This piece joins the carriage body of an air slide to its ball guide. Datum: middle of the guide blocks' top face, x along the travel, y up.

- Below: two blocks, 20 wide and 31 long, centred at x = ±15.75. M3 threads, usable for 2.5, at x = ±10.75 and ±20.75, z = ±7.5. The fixed base lies at y = -9.5.
- Above: the body, 63 long, seats at y = 13. Its tongue, 18 wide, hangs to y = 4.2, with M4 threads in its -z flank at x = 0 and ±26.5, y = 8. Slots across the tongue clear screw heads up to y = 6.5.
- A magnet, 5 x 6, must pass within 10 of a switch at y = -14, z = -12.4. Load it from the +x end.

A hard stop pulls one guide block up and presses the other down with 0.9 kN each. Customer tools bolt to a face at z = -17.5; don't stand proud of it. 2,000 a year.

Guide blocks below and a tongue above, both along the travel, make an H. So it is a 6063-T6 extrusion, sawn to 63, with both channels and the top milled to size, then anodised.

The lower channel is 20.1 wide, a close seat for the blocks. The upper is 18.2, and its floor lies 0.2 under the tongue. The body therefore rests on both walls, and the three cross screws draw the tongue against the -z wall, which fixes its place.

The web is 4 thick. Screw heads sink 0.5 into it, so an M3 x 6 screw reaches just 2.5 into the guide block. The 6 mm bores for those heads cut a little into the walls.

The -z leg is 7.45 thick and holds the magnet in a 5.1 pocket, 9.8 from the switch. The pocket's mouth is reamed 5.4, 3 deep, for a plug. Underneath, 1.5 stays clear of the base.

The model, in CadQuery:

```python
"""Joint block. Origin: the middle of the seat of the guide blocks. Heights named _Y, and JOINT_BOTTOM, count from the underside of the base, 20 lower."""

import cadquery as cq

TABLE = 17.5  # from z = 0 to the face for customer tools
EDGE = 0.5  # chamfer on outside edges
MOUTH = 0.2  # chamfer on holes
LEAD_IN = 0.3  # chamfer on seats and on the sawn ends
CLEARANCE = {3: 3.4, 4: 4.5}  # ISO 273
M4_SINK_D, M4_SINK_DEPTH = 7.5, 4.3
SEAT_Y = 10  # the guide's rail stands here on the base
GUIDE_H = 10
GUIDE_GAP = 2
BLOCK_W = 20
BLOCK_HOLES = (10, 15)
BLOCK_SCREW_M = 3
SEAT_PLAY = 0.1  # of rail and blocks in their seats
SLIDE_L = 63
SLIDE_BACK = 16  # from z = 0 to the plain side
SEAM_Y = 33  # the body is seated on both walls of the joint block
TONGUE_W = 18
TONGUE_PLAY = 0.2
CHANNEL_Y = 24
JOINT_BOTTOM = SEAT_Y + GUIDE_GAP
GUIDE_Y = SEAT_Y + GUIDE_H
BLOCK_X = SLIDE_L / 4
HEAD_ROOM_D = 6
HEAD_SINK = 0.5
CROSS_Y, CROSS_PITCH, CROSS_SCREWS = 28, 26.5, 3
CROSS_M = 4
SENSOR_Y, SENSOR_Z = 15.7, -13.8  # over the switch track
SENSOR_L = 6
SENSOR_POCKET_D = 5.1
RETAINER_SEAT_D = 5.4
RETAINER_L = 3
ENDS = (-1, 1)


def row(pitch, count):
    """Evenly spaced places about 0."""
    return [pitch * (k - (count - 1) / 2) for k in range(count)]


CROSS_XS = row(CROSS_PITCH, CROSS_SCREWS)
BLOCK_SCREW_XS = [end * BLOCK_X + x for end in ENDS for x in row(BLOCK_HOLES[0], 2)]
BLOCK_SCREWS = [(x, z) for x in BLOCK_SCREW_XS for z in row(BLOCK_HOLES[1], 2)]


def channel(floor, rim, low, high):
    """A channel along X, from floor to rim in Y and from low to high in Z, with a lead-in at the rim."""
    lip = rim - LEAD_IN if rim > floor else rim + LEAD_IN
    return (
        cq.Workplane("YZ")
        .polyline([
            (floor, low),
            (lip, low),
            (rim, low - LEAD_IN),
            (rim, high + LEAD_IN),
            (lip, high),
            (floor, high),
        ])
        .close()
        .extrude(SLIDE_L / 2, both=True)
    )


top, bottom = SEAM_Y - GUIDE_Y, JOINT_BOTTOM - GUIDE_Y
seat = (BLOCK_W + SEAT_PLAY) / 2

# An H: the upper channel takes the body's tongue, the lower the guide blocks.
block = (
    cq.Workplane("XY")
    .box(SLIDE_L, top - bottom, TABLE + SLIDE_BACK, centered=(True, False, False))
    .translate((0, bottom, -TABLE))
    .edges("|X")
    .chamfer(EDGE)
    .cut(channel(CHANNEL_Y - GUIDE_Y, top, -TONGUE_W / 2, TONGUE_W / 2 + TONGUE_PLAY))
    .cut(channel(0, bottom, -seat, seat))
    .faces("<X or >X")
    .edges()
    .chamfer(LEAD_IN)
)

# Screws of the guide blocks
block = (
    block.copyWorkplane(cq.Workplane("ZX", origin=(0, top, 0)))
    .pushPoints([(z, x) for x, z in BLOCK_SCREWS])
    .cboreHole(CLEARANCE[BLOCK_SCREW_M], HEAD_ROOM_D, SEAM_Y - CHANNEL_Y + HEAD_SINK)
)

# Cross screws
block = (
    block.copyWorkplane(cq.Workplane("YX", origin=(0, CROSS_Y - GUIDE_Y, -TABLE)))
    .pushPoints([(0, x) for x in CROSS_XS])
    .cboreHole(CLEARANCE[CROSS_M], M4_SINK_D, M4_SINK_DEPTH, depth=TABLE)
    .faces("<Z")
    .edges("%CIRCLE")
    .chamfer(MOUTH)
)

# Sensor pocket and the seat of its retainer
block = (
    block.copyWorkplane(cq.Workplane("YZ", origin=(SLIDE_L / 2, SENSOR_Y - GUIDE_Y, SENSOR_Z)))
    .pushPoints([(0, 0)])
    .cboreHole(SENSOR_POCKET_D, RETAINER_SEAT_D, RETAINER_L, depth=RETAINER_L + SENSOR_L)
    .faces(">X")
    .edges("%CIRCLE")
    .chamfer(LEAD_IN)
)

result = block
```
